The rear panel of a power supply has a spare opening, 22 wide and 44 high, that must be closed against fingers. Take its centre as the datum, seen from behind, with x to the right and z up.

The panel has M2 threads at x 0, z ±27.5. The flush head of an earth stud, at x 13.5, z −30.25, should disappear under the cover too.

Some things stand on the same face. The case's rims, 1 thick, begin at x −21.5 and at z ±39.25. From them three round screw lugs reach inward, also 1 thick and 4.75 in radius, with centres at x −2, z ±37 and at x −19.25, z 3. A fan's opening begins at x 28.5.

The cover is rarely removed. The room is dry and reaches 40 °C. Please plan for 4,000 a year.

A flat plate with two screws does this. It is blanked from 1 mm galvanised steel in one stroke, and its zinc is enough in a dry room.

The plate is 37 × 76. To the right it ends at x 18.5, which is 5 past the middle of the earth stud's head and well short of the fan. At the other edges it stays inside the case's rims.

At that size it would ride up on the three screw lugs, which are 1 thick. Round notches of 6 radius clear them by 1.25, so the plate lies flat on the panel. The notch at the left comes closest to the opening and still leaves 2.25 of cover beside it.

The two holes are 2.4, for M2 screws.

The part in build123d (millimetres):

```python
"""Tall blank. Its back lies on z = 0, about the opening's centre: y here is the brief's z, and z points out of the panel."""

from collections import namedtuple
from build123d import *

WIDTH = 438
Case = namedtuple("Case", "h t rim inset tall lugs row rack slots")
MODULE = Case(86.5, 1.0, 4, 6.25, 45, (-195.5, -76.5, 25.5, 154.5), 14, 76.2, 10)  # IEC 60297 bay of 2U
PACK = Case(132.5, 1.2, 7, 7, 66.5, (-204, -59, 204), 20, 120.65, 16)  # IEC 60297 bay of 3U
LUG_R = 4.75
COVER_T = 1.0  # covers, straps, brackets
CLEAR = {2: 2.4, 2.5: 2.9, 3: 3.4, 4: 4.5, 5: 5.5}  # clearance holes
FANS = [(-126.5, MODULE.h / 2), (-22, MODULE.h / 2)]
TALL_BLANK_AT, TALL_BLANK, TALL_BLANK_SCREWS = (-193.5, MODULE.h / 2), (37, 76), 55


def above(pitch, at=(0, 0)):
    return [(at[0], at[1] - pitch / 2), (at[0], at[1] + pitch / 2)]


def shifted(spots, at):
    return [(x + at[0], y + at[1]) for x, y in spots]


def holes(spots, d, depth=None, face=Plane.XY):
    with Locations(face), Locations(*spots):
        Hole(d / 2, depth)


def side_lug(case):
    """The lug at the top of a tray's taller side."""
    return WIDTH / 2 - case.inset, case.tall - LUG_R


def base_lugs(case):
    return [(x, case.inset) for x in case.lugs] + ([side_lug(case)] if case is PACK else [])


def lid_lugs(case):
    x, z = side_lug(case)
    return [*((u, case.h - case.inset) for u in case.lugs), (-x, case.h - z)]


lugs = [spot for spot in base_lugs(MODULE) + lid_lugs(MODULE) if spot[0] < FANS[0][0]]
with BuildPart() as blank:
    with BuildSketch():
        RectangleRounded(*TALL_BLANK, 1)
        with Locations(*shifted(lugs, (-TALL_BLANK_AT[0], -TALL_BLANK_AT[1]))):
            Circle(LUG_R + 1.25, mode=Mode.SUBTRACT)  # a third notch clears the side lug, so that it lies flat
    extrude(amount=COVER_T)
    holes(above(TALL_BLANK_SCREWS), CLEAR[2])

result = blank.part
```
